Four legs carry a spraying drone of about 51 kg with its tank full, and a hard landing at 3 g may put all of it on two of them, 750 N each. From the seat of the lower socket on the skid, the seat of the upper socket is 90 mm inboard, 67 mm toward the middle of the skid and 450 mm up; both sockets take a 22 mm round end on a floor 8 mm thick and have an M4 cross bolt 27 mm from their seat, and a clamp for a cross brace grips the same diameter 172 mm above the skid. The legs stand in wet crops and fertiliser, and 80,000 are needed a year.

Sockets and clamp all grip 22 mm, so a plain round tube needs no end forming. The seats are √(90² + 67² + 450²) = 464 mm apart; less two 8 mm floors, the leg is 448 mm long.

At worst the brace gives no support, and the whole offset of √(90² + 67²) = 112 mm bends the leg at its upper socket: 750 × 0.112 = 84 N·m. A 1.5 mm wall gives 464 mm³ of section modulus, so the stress is 181 MPa, plus 8 MPa of compression. 6061-T6 yields at about 276 MPa, which leaves nearly a third in reserve.

The ends stand on the socket floors, so the cross bolts only keep the leg from pulling out. Their 4.2 mm holes lie 19 mm from each end and in line with each other. The leg can go in either end up and fits all four corners.

It is sawn, drilled in a jig and anodised against fertiliser.

The model, in CadQuery:

```python
"""Leg. z runs along it from one end, which stands on a socket's floor, 8 mm from that socket's seat."""

import cadquery as cq

RAIL_BOTTOM = 468
LEG_D = 22
LEG_WALL = 1.5
LEG_FOOT = (253, 153, 18)
LEG_HEAD = (163, 86, RAIL_BOTTOM)
CUP_FLOOR = 8
CUP_BOLT = 27

LEG_RUN = cq.Vector(*LEG_HEAD) - cq.Vector(*LEG_FOOT)
LEG_LENGTH = LEG_RUN.Length - 2 * CUP_FLOOR

LEG_BORES = [(0, z) for z in (CUP_BOLT - CUP_FLOOR, LEG_LENGTH + CUP_FLOOR - CUP_BOLT)]

cross_bores = (
    cq.Workplane("XZ")
    .pushPoints(LEG_BORES)
    .circle(4.2 / 2)
    .extrude(LEG_D / 2 + 1, both=True)
)

result = (
    cq.Workplane("XY")
    .circle(LEG_D / 2)
    .circle(LEG_D / 2 - LEG_WALL)
    .extrude(LEG_LENGTH)
    .cut(cross_bores)
)
```
